The robot's head is a light plastic box that should sit on the neck servo and be set to a fixed nod. Design what carries it.

Take the centre of the servo horn's top face as datum: x left, y back, z up, in mm. The horn is 22 across, with four M2 threads at 8.3 from the centre on the x and y axes, and an M3 screw head, 5.6 across, in the middle. The head box is 80 wide. It reaches 8 below its pivot axis, 20 ahead and 24 behind. That axis runs along x at z 21.5. The pivots are M3 threads whose faces are at x ±44.

The servo stalls at 0.64 N m. An 8 g decorative chain hangs from the right side of the head by a ring of 1 mm wire. Quantity: 100 a year.

A U-shaped bracket, with the horn under its web and the head between its cheeks, does this in one piece. It is 1.5 mm 5052 aluminium, laser-cut, folded, tumbled and anodised. The cheeks' inner faces are 88 mm apart to meet the pivots, so the bracket is 91 mm wide outside.

The web is 25 mm wide, which covers the 22 mm horn. It has an 8 mm hole over the centre screw's head and four 2.4 mm holes for the horn's threads. At stall each screw carries 0.64 ÷ (4 × 0.0083) = 19 N.

The cheeks end in a 12.5 mm radius about the pivot. One M3 screw through each clamps the head at the chosen nod, so no separate lock is needed. The box's underside is 13.5 mm above the horn when level, clear of the screw heads.

A 2.4 mm eye, 9 mm in front of the pivot, takes the chain's ring. Both cheeks have it, so the ring can hang on either side.

The part in build123d (millimetres):

```python
"""Head yoke."""

from build123d import *

SHEET = 1.5
BEND_R = 1.5
BIG_HOLE = 8
GRID = 8.3  # four small holes on a circle of 16.6
M2_HOLE, M3_HOLE = 2.4, 3.4
BRACKET_W = 25
HEAD_YOKE_W, HEAD_PIVOT_H, HEAD_EYE_Y = 91, 21.5, 9
Z = Vector(0, 0, 1)
THROUGH = 200


def sheet_section(*corners):
    """Section of folded sheet: one face runs through the corners, and the metal lies to its left."""
    points = [Vector(*c) for c in corners]
    lefts = [Z.cross(b - a).normalized() for a, b in zip(points, points[1:])]
    sides = list(zip([lefts[0], *lefts], [*lefts, lefts[-1]]))
    others = [p + (m + n) * (SHEET / (1 + m.dot(n))) for p, (m, n) in zip(points, sides)]
    with BuildSketch(mode=Mode.PRIVATE) as section:
        Polygon(*points, *others[::-1], align=None)
        for p, q, (m, n) in list(zip(points, others, sides))[1:-1]:
            outer, inner = (p, q) if m.cross(n).Z > 0 else (q, p)
            fillet(section.vertices().sort_by_distance(outer)[0], BEND_R + SHEET)
            fillet(section.vertices().sort_by_distance(inner)[0], BEND_R)
    return section.sketch


def cross_holes(x=0, y=0):
    return [(x + GRID, y), (x, y + GRID), (x - GRID, y), (x, y - GRID)]


def hole_pattern(*centres, within=THROUGH, big=BIG_HOLE):
    """About each centre a big hole with four small ones, as far as they lie within x = +-within."""
    small = {(round(x, 3), round(y, 3)) for c in centres for x, y in cross_holes(*c) if abs(x) < within}
    with BuildSketch(mode=Mode.PRIVATE) as pattern:
        with Locations(*centres):
            Circle(big / 2)
        with Locations(*sorted(small)):
            Circle(M2_HOLE / 2)
    return pattern.sketch


w, r = HEAD_YOKE_W / 2, BRACKET_W / 2
top = HEAD_PIVOT_H + r + 1
with BuildPart() as bracket:
    extrude(Plane.XZ * sheet_section((-w, top), (-w, 0), (w, 0), (w, top)), BRACKET_W, both=True)
    with BuildSketch(Plane.YZ):
        SlotCenterToCenter(2 * HEAD_PIVOT_H, BRACKET_W, rotation=90)
        with Locations((0, HEAD_PIVOT_H)):
            Circle(M3_HOLE / 2, mode=Mode.SUBTRACT)
        with Locations((-HEAD_EYE_Y, HEAD_PIVOT_H)):
            Circle(M2_HOLE / 2, mode=Mode.SUBTRACT)  # eye for the chain
    extrude(amount=THROUGH, both=True, mode=Mode.INTERSECT)
    extrude(hole_pattern((0, 0)), SHEET, mode=Mode.SUBTRACT)

result = bracket.part
```
